We need 400 hollow motor shafts a year for a robot joint, each turning at up to 2,400 rpm with 1.5 N m round a slow inner tube 18.6 mm across. Taking the rear face of the gear's wave generator as datum, the generator has a 25 mm bore and four M2.5 screws on a 30.5 mm circle; in front of it sit a 25 × 37 × 7 bearing at 14.7 to 21.7 mm and a 25 mm lip seal at 22.9 to 26.9 mm, where a wall ends the room. Behind the datum come a 40 mm lip seal at 15.7 to 19.7 mm, a magnet ring of 40 mm bore at 27.5 to 49.5 mm, a second such bearing at 54 to 61 mm, a brake disc at 65 to 68 mm whose 24.86 mm hole has flats 23.46 mm apart, and an encoder ring of 24 mm bore at 82 to 86 mm that must slide 1 mm forward. The tube's own encoder ring starts at 86.5 mm, and the shaft must end before it.

Everything on this shaft has to slide on from one end or the other, so I let the diameters fall both ways from a 42.9 mm shoulder that stops the magnet ring. The ring is bonded on a 39.94 mm seat.

In front of the shoulder a 40 mm collar does two jobs: the seal runs on it, and its end face takes the wave generator and its four threads. Both bearing journals are 25.01 mm. The front seal's track is 24.9 mm, so the bearing passes over it without marking it. The shaft stops 0.6 mm short of the wall. Its front edge has a smooth lead-in 1.5 mm long, down to 23.3 mm across, because the seal slides on lip first and the wall leaves no way to use a fitting sleeve. An edge broken by only 0.3 mm, to 24.3 mm across, can catch and turn the lip. The full track still reaches 0.3 mm past the place where the lip runs.

At the back a 24.8 mm hub has two flats, 23.4 mm apart, for the brake disc. The encoder seat is 23.98 mm, with its shoulder set 1 mm forward for adjustment.

A 20 mm bore clears the tube by 0.7 mm all round and leaves 1.7 mm of wall under the flats. That thin wall and the two seal tracks call for 42CrMo4, turned, hardened and ground.

CAD program (build123d, mm):

```python
"""Medium rotor shaft. z = 0 lies 17 mm behind the wave generator's rear face, and z points to the front."""

import math
from build123d import *

class MEDIUM:
    """The sizes of the medium drive that bear on its shaft."""

    hat, race_width, spline, spline_od, out_plate, hub_wall = 3, 17.5, 7.5, 70, 6, 4
    cam, cam_pcd, cam_m, cam_sink, cam_bolt = 12, 30.5, 2.5, 0.5, 16
    case_flange, stator, stack, coil, rotor_bore = 6.5, 70, 18, 5, 40
    journal, bearing_width, shaft_bore, collar, front_seal_width = 25, 7, 20, 40, 4
    plate, brake = 9, 19


LEAD_IN = 0.5
PITCH = {2: 0.4, 2.5: 0.45, 3: 0.5, 4: 0.7, 6: 1}
SLIP = 0.02  # play of a pilot, taken off the male part
BOND = 0.06  # play of a bonded seat
BEARING_FIT = 0.01
WASHER = 0.7
SPIGOT = 1.5
FLAT = 0.7
SEAL_SINK, SHAFT_ROOM, TRACK_RELIEF = 0.5, 0.6, 0.1  # the front seal's track is thinner than the journal, so that the bearing passes it
LIP_LEAD, LIP_LEAD_DEPTH = 1.5, 0.8  # length and depth of the smooth cone that opens the front seal's lip as it slides on
PLATE_SHOULDER = 1
PLATE_FLANGE = 1.5
RING_WIDTH = 4
RING_GAP = 0.5
RING_SETTING = 1
READER = 1
READ_HEAD = 1
TAIL_WIDTH = 4
END_FLOOR = 3
BOARD_GAP = 2.5
for d in (MEDIUM,):
    d.top = d.hat + 1 + d.race_width + d.spline  # front of the gear unit
    d.face = d.top + d.out_plate  # where the next link is bolted on
    d.front = d.top + max(0.5, d.cam_m - d.cam_sink + 0.7)  # the front bearing clears the heads of the wave generator's screws
    d.washer_seat = d.front + d.bearing_width + WASHER
    d.seal_seat = d.washer_seat + SEAL_SINK + d.front_seal_width
    d.nose = d.seal_seat + d.hub_wall
    d.out_od = d.spline_od + 5
    d.seat = d.face + d.case_flange  # from that face down to the seat in the carrying link
    d.stack_front = -d.case_flange - 1 - d.coil
    d.stack_back = d.stack_front - d.stack
    d.plate_front = d.stack_back - d.coil - 1
    d.back = d.plate_front - d.plate
    d.case_end = d.back + PLATE_SHOULDER
    d.cap_rim = d.case_end - PLATE_FLANGE
    d.brake_back = d.back - d.brake
    d.fast = d.brake_back - RING_GAP  # where the two encoder rings are set
    d.slow = d.fast - RING_WIDTH - RING_GAP
    d.end_floor = d.slow - RING_WIDTH - RING_GAP - READ_HEAD - READER
    d.end_back = d.end_floor - END_FLOOR
    d.tube_end = d.end_floor - TAIL_WIDTH
    d.board_front = d.end_back - BOARD_GAP
    d.hub, d.ring_seat, d.track = d.journal - 0.2, d.journal - 1, d.journal - TRACK_RELIEF
    d.lead_radius = d.stator / 2 - 4


def polar(radius, angle, z=0):
    return radius * math.cos(math.radians(angle)), radius * math.sin(math.radians(angle)), z


def circle_of(pcd, angles, z=0):
    return [polar(pcd / 2, angle, z) for angle in angles]


def between(count):
    """Even angles that leave the quarter turns free."""
    return [(k + 0.5) * 360 / count for k in range(count)]


def turned(profile):
    """The solid of a closed (radius, z) profile; a third number breaks that corner at 45 degrees."""
    with BuildPart() as body:
        with BuildSketch(Plane.XZ):
            Polygon(*broken(profile), align=None)
        revolve(axis=Axis.Z)
    return body.part


def broken(profile):
    points = []
    for before, (r, z, *size), after in zip(profile[-1:] + profile, profile, profile[1:] + profile[:1]):
        for other in (before, after) if size else (None,):
            step = (Vector(other[:2]) - Vector(r, z)).normalized() * size[0] if other else Vector()
            points.append((round(r + step.X, 4), round(z + step.Y, 4)))
    area = sum(a[0] * b[1] - a[1] * b[0] for a, b in zip(points, points[1:] + points[:1]))
    return points if area > 0 else points[::-1]


def tapped(m, depth):
    """A blind thread down from z = 0, with its core hole three pitches deeper."""
    core, floor = (m - PITCH[m]) / 2, depth + 3 * PITCH[m]
    return turned([(0, 0), (m / 2, 0), (m / 2, -depth), (core, -depth), (core, -floor), (0, -floor - 0.6 * core)])


def spread(tool, places, frame=Location()):
    """Copies of a cutting solid at points or planes."""
    return [frame * (p.location if isinstance(p, Plane) else Location(p)) * tool for p in places]


def rotor_shaft_profile(d):
    journal, seat, rotor_front = (d.journal + BEARING_FIT) / 2, (d.rotor_bore - BOND) / 2, d.stack_front + 2
    bearing, bore = d.back + SPIGOT + d.bearing_width, d.shaft_bore / 2
    tip, front, cam, shoulder, end = d.seal_seat - SHAFT_ROOM, d.front + d.bearing_width, d.top - d.cam, d.fast + RING_SETTING, d.slow + RING_SETTING
    return [(bore, tip, 0.3), (d.track / 2 - LIP_LEAD_DEPTH, tip), (d.track / 2, tip - LIP_LEAD), (d.track / 2, front), (journal, front), (journal, cam),
            (d.collar / 2, cam, 1), (d.collar / 2, rotor_front + 2), (seat + 1.5, rotor_front + 2), (seat + 1.5, rotor_front), (seat, rotor_front),
            (seat, d.stack_back - 2, LEAD_IN), (journal + 1.5, d.stack_back - 2), (journal + 1.5, bearing), (journal, bearing), (journal, d.back + 1), (d.hub / 2, d.back + 0.5),
            (d.hub / 2, shoulder), ((d.ring_seat - SLIP) / 2, shoulder), ((d.ring_seat - SLIP) / 2, end, 0.3), (bore, end, 0.3)]


def flats(d, play=0):
    """What the two flats that drive the brake disc leave of a round section."""
    with BuildSketch() as section:
        Circle(d.hub / 2 + play)
        Rectangle(d.hub + 2, d.hub - 2 * FLAT + 2 * play, mode=Mode.INTERSECT)
    return section.sketch


def cam_depth(d):
    return d.cam_bolt - d.cam + d.cam_sink + 2 * PITCH[d.cam_m]


d = MEDIUM

with BuildPart() as shaft:
    add(turned(rotor_shaft_profile(d)))
    with BuildSketch(Plane.XY.offset(d.back)):
        Circle(d.hub / 2 + 1)
        add(flats(d), mode=Mode.SUBTRACT)
    extrude(amount=-d.brake - RING_GAP - RING_WIDTH, mode=Mode.SUBTRACT)
    add(spread(tapped(d.cam_m, cam_depth(d)), circle_of(d.cam_pcd, between(4), d.top - d.cam)), mode=Mode.SUBTRACT)

result = shaft.part
```
